- Closes the open rear end of a steel drum that houses a hydraulic swivel actuator, at the moving tip of a lifting arm.
- The drum is 150 mm outside. Its end is bored to 127 mm for a depth of 16 mm.
- Three M6 set screws come in radially through the drum's wall, 8 mm from its end.
- The actuator's tail, 108 mm across, sticks out 21 mm past the drum's end and must not be touched.
- No working load, only rain, knocks and the odd hose rubbing past.
- Every gram here hangs at the end of the arm.
- 30 pieces a year; it must come off for service.

The cap is a cup that goes over the actuator's tail. Inside it is 110.4 mm wide and 26 mm deep beyond the drum's end, which leaves 1.2 mm round the tail and 5 mm behind it.

A spigot, 126.4 mm across and 15 mm long, slips into the 127 mm bore by hand, and the set screws press on it 8 mm in, about its middle. Its 8 mm wall stands their pressure. The rim is 155 mm across and so covers the joint by 2.5 mm all round.

Weight speaks for aluminium: about 1.1 kg, where steel would be 3 kg. At thirty a year it is turned from a sawn billet, with no tooling. The outer corner is cut back 14 mm at 45°, so no sharp rim meets a hose or a wall first.

The model, in FreeCAD:

```python
"""Drum cap."""

import FreeCAD as App
import Part
from FreeCAD import Vector

CAP_H = 34
CAP_D = 155
REGISTER_D = 127

radius, spigot = CAP_D / 2, REGISTER_D / 2 - 0.3

cap = Part.makeCylinder(radius, CAP_H - 14).multiFuse([
    Part.makeCone(radius, radius - 14, 14, Vector(0, 0, CAP_H - 14)),
    Part.makeCylinder(spigot, 14, Vector(0, 0, -14)),
    Part.makeCone(spigot - 1, spigot, 1, Vector(0, 0, -15)),
])
bore = Part.makeCylinder(spigot - 8, CAP_H - 8 + 16, Vector(0, 0, -16))
cap = cap.cut(bore).removeSplitter()

result = cap
Part.show(result)
```
